Needed: 72,000 identical sheets a year, 24 to a core, for an outer-rotor motor with 28 poles. The core is the fixed iron that carries the coils.

- Stack length 8.4 mm. It must hold together as one piece while it is coated and wound.
- It is glued on a tube of 23.96 mm diameter with a flat 11.48 mm from the axis, which sets its angle.
- The magnets' faces turn at 20.67 mm radius. The running gap should be about 0.3 mm and even all round.
- It carries 24 coils, each of 26 turns of 0.355 mm wire in two layers, 0.75 mm thick, over 0.15 mm of insulation. The coils lie between 13.85 and 19.35 mm radius.
- Each coil's iron carries about 23 µWb, reversing at 163 Hz.

Iron that reverses at 163 Hz has to be thin sheet. 8.4 mm over 24 sheets gives 0.35 mm, a standard electrical steel, M270-35A. At 72,000 a year a progressive die is worth its cost. It cuts the bore and the rim at one station, so the gap stays even.

The rim is 40.7 mm across, which leaves 0.32 mm to the magnets. Each tooth is 1.8 mm wide: 23 µWb over 1.8 × 8.4 mm is 1.5 T, below hard saturation. The ring inside the slots is 1.5 mm and carries half that flux each way. The teeth widen at the tips to hold the coils and gather flux, with a 1.3 mm mouth that the 0.355 mm wire passes easily.

Six half-sheared pegs, 0.2 mm high, sit at the roots of teeth. They are 0.01 mm tight in the next sheet's pits, so a stack stays locked once it is pressed together. That is done outside the die. Stacked inside it, each core would also lock to the next one, unless one sheet in every 24 had holes in place of pegs; then 3,000 of the 72,000 sheets a year would differ, and the brief asks for identical ones. So the die pushes each sheet back into the strip and knocks it out singly at the next station. 24 sheets are then threaded on a pin with the tube's flat, all the same way up, and a press drives the pegs home, 3,000 times a year. The end sheet's pegs stick out of the core by 0.2 mm, at the end that goes on the tube last. They reach 13.5 mm radius, over 0.3 mm short of the coils. The 24 mm bore has a flat at 11.5 mm to match the tube.

CAD program (build123d, mm):

```python
"""Stator lamination."""

from math import cos, radians, sin, tan
from build123d import *

WALL = 1.0
TUBE_D, TUBE_FLAT = 24.0, 11.5
SLOTS = 24
SHEET_T = 0.35
CORE_D = 40.7
TOOTH_W, TOOTH_ROOT, TOOTH_SHOE = 1.8, 13.5, 19.5
SLOT_MOUTH, SLOT_CORNER = 1.3, 0.2
LOCKS, LOCK_R, LOCK_D, LOCK_H = 6, 13.1, 0.8, 0.2  # half-sheared pegs that lock each sheet into the next, in a press after the die
LOCK_PRESS = 0.01  # the die's hole, and so the peg, is this much wider than the punch's pit


def polar(r, angle):
    return r * cos(radians(angle)), r * sin(radians(angle))


def turned(point, angle):
    (x, y), (c, s) = point, polar(1, angle)
    return x * c - y * s, x * s + y * c


def slot_corners(coat=0.0):
    """One slot of the core, lying along X and open at the rim; coat narrows it all round."""
    half = 180 / SLOTS
    flank, shoe, mouth = TOOTH_W / 2 + coat, TOOTH_SHOE - coat, SLOT_MOUTH / 2 - coat
    side = [turned((TOOTH_ROOT + coat, flank), -half), turned((shoe, flank), -half),
            (shoe / cos(radians(half)) - mouth * tan(radians(half)), -mouth), (CORE_D / 2 + WALL, -mouth)]
    return side + [(x, -y) for x, y in reversed(side)]


def core_outline():
    with BuildSketch() as slot:
        Polygon(*slot_corners(), align=None)
        fillet(slot.vertices().filter_by(lambda v: v.X < CORE_D / 2), SLOT_CORNER)
    with BuildSketch() as outline:
        Circle(TUBE_D / 2)
        with Locations((TUBE_FLAT, 0)):
            Rectangle(TUBE_D, TUBE_D, align=(Align.MIN, Align.CENTER), mode=Mode.SUBTRACT)
        seat = outline.sketch
        Circle(CORE_D / 2, mode=Mode.REPLACE)
        add(seat, mode=Mode.SUBTRACT)
        with PolarLocations(0, SLOTS, 180 / SLOTS):
            add(slot.sketch, mode=Mode.SUBTRACT)
    return outline.sketch


def lock_pegs(d=LOCK_D + LOCK_PRESS):
    with BuildSketch() as pegs:
        with PolarLocations(LOCK_R, LOCKS):
            Circle(d / 2)
    return pegs.sketch


with BuildPart() as sheet:
    extrude(core_outline(), SHEET_T)
    extrude(lock_pegs(), SHEET_T + LOCK_H)
    extrude(lock_pegs(LOCK_D), LOCK_H, mode=Mode.SUBTRACT)

result = sheet.part
```
